Wires leave a plastic hood on a robot's turret by a door in its side and go straight into a window in the cast wall beside it; the gap between the two must be closed to dust. Taking the foot of the door's middle line as datum, the door is 28 mm wide and 57 mm high. The window's centre is 41 mm up and 4 mm to one side, and its mouth is 26 mm square. The gap is 6 mm at the foot and, as the hood leans away by 1°, about 7 mm at the top. On the side to which the window is offset, the hood's upright corner has a radius of 21 mm and begins 15 mm from the middle line; 21 mm out it adds nearly 1 mm to the gap. A cast ledge at the foot of the wall rises 1 mm above the datum. So does the foam strip that the hood stands on, where the open door leaves it unsqueezed. The hood comes down from above, moves the last 3 mm toward the wall, and is taken off for service. 1,000 a year, for an indoor hall at 0 to 40 °C.

The gap varies by up to 2 mm and the hood is thin plastic, so the seal must be soft. Closed-cell foam 10 mm thick is squeezed by 30 to 40% over most of that gap, and by 20% where it is widest, at the foam's edge by the hood's rounded corner. It is cut from self-adhesive sheet on a steel-rule die and stuck to the cast wall, where it stays when the hood is lifted off.

The piece is 42 x 65.5 mm. That gives 7 mm of foam on either side of the door and over 8 mm above it. It starts level with the door's foot, so that the ledge and the hood's foam strip squeeze it by 1 mm. A piece 1.5 mm shorter at its foot would end 0.5 mm over them, and leave a slit as wide as the door open to dust. A dust test must judge that joint. The opening is only 28 x 32 mm and sits at the top, level with the window; below it the foam stays whole and closes nearly all of the door that no wire needs. Because the window is off centre, the foam covers about 3 mm of one edge of it. That leaves 23 mm clear for the wires. Beside that edge only 4 mm of the foam has wall behind it, and the rounded corner squeezes it there by 20 to 35%; the dust test must judge this side too.

The part in CadQuery (millimetres):

```python
"""Web gasket. Joins the hood's door to the window in the cast wall.

The origin is the middle of the piece, 32.75 mm above the brief's datum. x points to the side to which the window is offset, y up, and z from the hood to the wall.
CABLE_PLATE_AT is the window's centre and WEB_GASKET_Z the height of the piece's middle; both count from the turret's zero, which lies 297 mm below the datum and 6 mm from it along x, so that the window's -2 is the brief's 4 mm.
CABLE_WINDOW is the window's wide far end, from which it narrows to 26 mm at the hood.
"""

import cadquery as cq

CABLE_PLATE_AT = (-2, 338)
CABLE_WINDOW = (36, 36)
HOOD_DOOR = (28, 57)
WEB_GASKET = (42, 65.5, 10)
WEB_GASKET_Z = 329.75  # puts the foot at the datum, 1 mm below the tops of ledge and foam strip


def rounded(size, radius, thickness, at=(0, 0)):
    return (
        cq.Workplane("XY")
        .center(*at)
        .rect(*size)
        .extrude(thickness)
        .edges("|Z")
        .fillet(radius)
    )


opening = rounded(
    (HOOD_DOOR[0], CABLE_WINDOW[1] - 4),
    8,
    WEB_GASKET[2],
    at=(0, CABLE_PLATE_AT[1] - WEB_GASKET_Z),
)

result = rounded(WEB_GASKET[:2], 4, WEB_GASKET[2]).cut(opening)
```
